Solder crumbs and wire ends fall through a slot 6 mm wide and 522 mm long in a machine's deck, and a catcher must keep them off the ball screw below. It rests on four M4 posts at ±22 mm across and ±272 mm along, measured from the slot's middle. A moving carriage straddles it: a channel 28 mm wide, with its floor 1 mm below the post tops and its roof 7 mm above them, sweeps to ±260 mm along. The catcher must never touch the carriage and must be easy to brush out; 40 are made a year.

The catcher bridges 544 mm inside a moving channel, with only 1 mm below it, so sag decides the shape. A flat strip of 1 mm steel, 24 mm wide, would sag about 5 mm under its own weight and rub. Folding up both long edges to 5.5 mm raises the second moment of area from 2 to about 65 mm⁴, and the sag falls to about 0.2 mm. The walls also hold the crumbs.

At 24 mm wide it has 2 mm to each side of the channel, and 1.5 mm above its walls. The walled part is 526 mm long, 2 mm past the slot at each end.

The ears, 58 × 14 mm, are wider than the channel, so they start at 265 mm, 5 mm beyond the carriage's reach. The ends stay open for brushing. It is laser-cut, bent and zinc-plated.

The model, in FreeCAD:

```python
"""Screw gutter. It lies between the deck's slot and the Y screw, and catches solder and wire ends."""

import math

import FreeCAD as App
import Part
from FreeCAD import Vector


def both(size, middle=0):
    return (middle - size, middle + size)


def grid(firsts, seconds):
    return [(a, b) for a in firsts for b in seconds]


CLEAR = {3: 3.4, 4: 4.5, 5: 5.5, 6: 6.6, 8: 9}
Y_TRAVEL = 350
OVERRUN = 5
BUFFER_STROKE = 10  # how far the end buffers can give, past the overrun
RISER = (82, 132)
RISER_WEB = 4
DECK_SLOT = (RISER_WEB + 2, Y_TRAVEL + RISER[1] + 2 * (OVERRUN + BUFFER_STROKE + 5))  # too narrow for a finger
GUTTER = (24, 5.5)
GUTTER_T = 1
GUTTER_SCREWS = grid(both(22), both(272))


def slab(x, y, z):
    """A box between two values on each axis."""
    return Part.makeBox(x[1] - x[0], y[1] - y[0], z[1] - z[0], Vector(x[0], y[0], z[0]))


def rounded(size, radius, z0, z1, middle=(0, 0)):
    block = slab(both(size[0] / 2, middle[0]), both(size[1] / 2, middle[1]), (z0, z1))
    uprights = [e for e in block.Edges if e.BoundBox.ZLength > (z1 - z0) / 2]
    return block.makeFillet(radius, uprights)


def pan(x, y, depth, t):
    """A sheet on z = 0, x by y outside, with flanges folded up along both long sides; the inner radius is t."""
    (x0, x1), (y0, y1) = x, y

    def point(px, pz):
        return Vector(px, y0, pz)

    def line(a, b):
        return Part.LineSegment(point(*a), point(*b)).toShape()

    def bend(cx, radius, start, end):
        """An arc about (cx, 2 * t), between two angles in degrees."""
        ends = [math.radians(a) for a in (start, (start + end) / 2, end)]
        return Part.Arc(*[point(cx + radius * math.cos(a), 2 * t + radius * math.sin(a)) for a in ends]).toShape()

    left, right = x0 + 2 * t, x1 - 2 * t
    section = Part.Wire([
        line((x0, depth), (x0, 2 * t)),
        bend(left, 2 * t, 180, 270),
        line((left, 0), (right, 0)),
        bend(right, 2 * t, 270, 360),
        line((x1, 2 * t), (x1, depth)),
        line((x1, depth), (x1 - t, depth)),
        line((x1 - t, depth), (x1 - t, 2 * t)),
        bend(right, t, 360, 270),
        line((right, t), (left, t)),
        bend(left, t, 270, 180),
        line((x0 + t, 2 * t), (x0 + t, depth)),
        line((x0 + t, depth), (x0, depth)),
    ])
    return Part.Face(section).extrude(Vector(0, y1 - y0, 0))


(width, height), (ear_x, ear_y), ear = GUTTER, GUTTER_SCREWS[-1], 14
gutter = pan(both(width / 2), both(DECK_SLOT[1] / 2 + 2), height, GUTTER_T)
strip = slab(both(width / 2 - 2 * GUTTER_T), both(ear_y), (0, GUTTER_T))
ears = [rounded((2 * ear_x + ear, ear), 3, 0, GUTTER_T, (0, y)) for y in both(ear_y)]
gutter = gutter.multiFuse([strip] + ears).removeSplitter()
holes = [Part.makeCylinder(CLEAR[4] / 2, GUTTER_T, Vector(x, y, 0)) for x, y in GUTTER_SCREWS]
gutter = gutter.cut(holes)

result = gutter
Part.show(result)
```
